Two of these locate a 200 g accessory on a paper guillotine. The user drops it into place by feel and lifts it off by hand.

- Below: a plain hole in the machine, 4.1 mm in diameter and 8 mm deep. The pin must find it easily, yet fit it closely over at least 2.5 mm of length.
- Above: a steel plate 5 mm thick, with a 2.5 mm through hole and a 120° countersink, 6 mm across, in its top face.
- Nothing may project above the plate.
- The pin must never work loose, and needs no replacement.
- Load: a level push of 5 N, which one pin may have to take at its tip.
- Dry office air.
- 6,000 a year.

The pin is turned from soft cold-heading steel, C10C, because its upper end has to be spread without cracking. It is zinc plated before fitting.

Below the plate it is 4 mm in diameter, 0.1 mm under the machine's hole, and 6 mm long, so it stays clear of the bottom. The upper 3 mm are parallel and locate. The lower 3 mm taper at 15° a side to a rounded 2.4 mm tip, which finds the hole even when the plate is set down nearly 1 mm off.

The 4 mm shoulder bears on the plate's underside. A 2.4 mm tail passes through the hole and is peened into the countersink, where it spreads to 3.6 mm and ends flush. Shoulder and head grip the plate between them.

With 5 N at the tip, the bending stress in the tail is at most 5 × 6/(π × 2.4³/32) = 22 MPa, far below yield.

The part in FreeCAD (millimetres):

```python
"""Locating pin."""

from math import radians, tan
import FreeCAD as App
import Part
from FreeCAD import Vector

PLATE_T = 5
SINK_D = 6
SINK_ANGLE = 120
PIN_D, PIN_L, PIN_TIP_D, PIN_TAPER, PIN_TIP_R = 4, 6, 2.4, 15, 0.3
PEEN_D, PEEN_R, DIMPLE_D = 3.6, 0.5, 1.4
TAIL_D = 2.4


def lean(height, angle):
    """How far a face at that angle moves sideways over that height."""
    return height * tan(radians(angle))


PIN_CONE = lean((PIN_D - PIN_TIP_D) / 2, 90 - PIN_TAPER)


def turned(profile):
    """The solid turned about Z from a closed profile of (radius, z) points."""
    points = [Vector(r, 0, z) for r, z in profile]
    face = Part.Face(Part.makePolygon(points + points[:1]))
    return face.revolve(Vector(0, 0, 0), Vector(0, 0, 1), 360)


def round_rim(solid, r, z, fillet_r):
    """Fillet the circular edge that starts at that profile point."""
    start = Vector(r, 0, z)
    edges = [e for e in solid.Edges if all(v.Point.isEqual(start, 1e-6) for v in e.Vertexes)]
    return solid.makeFillet(fillet_r, edges)


def pin_blank(tail):
    """The pin before it is peened, with a plain tail of that length."""
    blank = turned([
        (0, -PIN_L), (PIN_TIP_D / 2, -PIN_L), (PIN_D / 2, PIN_CONE - PIN_L), (PIN_D / 2, 0),
        (TAIL_D / 2, 0), (TAIL_D / 2, tail), (0, tail),
    ])
    return round_rim(blank, PIN_TIP_D / 2, -PIN_L, PIN_TIP_R)


neck, rim = [PLATE_T - lean((SINK_D - d) / 2, 90 - SINK_ANGLE / 2) for d in (TAIL_D, PEEN_D)]
head = turned([
    (0, neck), (TAIL_D / 2, neck), (PEEN_D / 2, rim), (PEEN_D / 2, PLATE_T),
    (DIMPLE_D / 2, PLATE_T), (0, PLATE_T - DIMPLE_D / 3),
])
head = round_rim(head, PEEN_D / 2, PLATE_T, PEEN_R)

result = pin_blank(neck).fuse(head).removeSplitter()
Part.show(result)
```
